This part joins a leg's servo to the underside of a small walking robot's deck, and 12,000 are needed a year. On the servo's axis, with the deck's underside as datum, the deck is brittle sheet 4 mm thick with a 6 mm hole and four slots 3 mm wide on the diagonals, whose end radii are centred 7 and 10 mm out; its rim is 14 mm away. The servo's neck ends 4.9 mm below, and from it rises a 20-tooth spline, 4.8 mm over the teeth, 4.3 mm at the root and 3 mm long, bored for a 2 mm screw that must be driven from above the deck. The joint passes 0.15 N m of torque and 0.12 N m of tilt, must not rock, and is pushed together by pupils' hands.

Fine spline teeth and a push fit by hand call for a tough, slippery plastic, and 12,000 a year pays for a mould: acetal, gated at the rim and parted at the face against the deck.

The disc is 25 mm across and 2 mm thick. An 8 mm boss makes it 4.6 mm deep, 0.3 mm clear of the servo's neck. The spline socket is 2.7 mm deep with 0.03 mm of interference and a lead-in.

A 5.8 mm spigot centres the hub in the deck, bored to 4.4 mm so that the screw's head passes. Four 2.85 mm pips stand in the slots' inner ends. Stall torque puts 0.15 / (4 x 0.007) = 5.4 N on each, and their play is 0.6 degrees each way.

Four posts, 4 mm deep with 1.6 mm pilot holes, take self-tapping screws at 10 mm radius. Tilt asks for 0.12 N m / 14.1 mm = 8.5 N from a pair. Eight 1 mm holes also pass through the disc.

The part in CadQuery (millimetres):

```python
"""Hip hub. No round horn of this size comes with the servos. A spigot centres it in the deck, and four pips take the hip's torque."""

import math
import cadquery as cq

HUB_ACCESS_D = 6
HUB_SLOT_W, HUB_SLOT_R = 3, (7, 10)
SPLINE_D, SPLINE_ROOT_D, SPLINE_TEETH, SPLINE_L = 4.8, 4.3, 20, 3  # the usual spline of 9 g servos
PILOT_D, CLEAR_D = 1.6, 2.2  # for 2 mm self-tapping screws
HORN_T = 2
HORN_H = 4.6
HORN_GAP = 0.3
SPLINE_GRIP, LEAD_IN = 0.03, 0.3  # the hub pushes on by hand, and does not rock
HEAD_SINK_D, HEAD_SINK_H = 4.4, 0.9
HUB_D, HUB_SCREW_R = 25, 10
HUB_BOSS_D, HUB_POST_D, HUB_ROOT_R = 8, 4.1, 0.3
SPIGOT_CLEAR, PIP_CLEAR, SPIGOT_H = 0.2, 0.15, 1.5  # the hub's spigot and four pips stand in the deck's hole and slots
POST_H = 4  # two screw diameters; an 8 mm screw with a 1.2 mm point gets 2.5 of full thread below the lead-in
LINK_HOLE_D, LINK_HOLE_R, LINK_HOLE_TURN = 1, (8.5, 11), 22


def polar(r, angle):
    return r * math.cos(math.radians(angle)), r * math.sin(math.radians(angle))


def cone(bottom_r, top_r, height, z):
    return cq.Solid.makeCone(bottom_r, top_r, height, pnt=cq.Vector(0, 0, z))


def spline_outline(grip=0.0):
    """The 20-tooth, 4.8 mm spline of 9 g servos."""
    step = 360 / SPLINE_TEETH
    return [polar((d - grip) / 2, step * (k + f)) for k in range(SPLINE_TEETH) for d, f in ((SPLINE_ROOT_D, -0.4), (SPLINE_D, -0.12), (SPLINE_D, 0.12), (SPLINE_ROOT_D, 0.4))]


def spline_socket():
    """What the hub's boss has cut from it: the spline with its lead-in, the screw's hole and the room for its head."""
    depth = SPLINE_L - HORN_GAP
    spline = cq.Workplane("XY", origin=(0, 0, -HORN_H)).polyline(spline_outline(SPLINE_GRIP)).close().extrude(depth)
    lead_in = cq.Workplane(obj=cone(SPLINE_D / 2 + LEAD_IN, SPLINE_D / 2 + 0.1, LEAD_IN, -HORN_H))
    screw = cq.Workplane("XY").circle(CLEAR_D / 2).extrude(-HORN_H)
    head = cq.Workplane("XY", origin=(0, 0, -HEAD_SINK_H)).circle(HEAD_SINK_D / 2).extrude(HEAD_SINK_H + SPIGOT_H)
    return spline.union(lead_in).union(screw).union(head)


boss = cq.Workplane(obj=cone(HUB_BOSS_D / 2 - 0.05, HUB_BOSS_D / 2, HORN_H - HORN_T, -HORN_H))
posts = (
    cq.Workplane("XY")
    .polarArray(HUB_SCREW_R, 45, 360, 4)
    .eachpoint(cone(HUB_POST_D / 2 - 0.05, HUB_POST_D / 2, POST_H - HORN_T, -POST_H))
)

hub = (
    cq.Workplane("XY")
    .circle(HUB_D / 2)
    .extrude(-HORN_T)
    .union(boss)
    .edges(cq.selectors.RadiusNthSelector(1))  # the root of the boss
    .fillet(HUB_ROOT_R)
    .union(posts)
)

# spigot and pips
hub = (
    hub.pushPoints([(0, 0)])
    .circle((HUB_ACCESS_D - SPIGOT_CLEAR) / 2)
    .extrude(SPIGOT_H)
    .polarArray(HUB_SLOT_R[0], 45, 360, 4)
    .circle((HUB_SLOT_W - PIP_CLEAR) / 2)
    .extrude(SPIGOT_H)
    .faces(">Z")
    .edges()
    .chamfer(LEAD_IN)
)

# the holes in which 2 mm screws cut their thread, with a lead-in
hub = hub.polarArray(HUB_SCREW_R, 45, 360, 4).cskHole(PILOT_D, PILOT_D + 2 * LEAD_IN, 90, depth=POST_H)

for r in LINK_HOLE_R:
    hub = hub.polarArray(r, 45 - LINK_HOLE_TURN, 360, 4).hole(LINK_HOLE_D)

result = hub.cut(spline_socket())
```
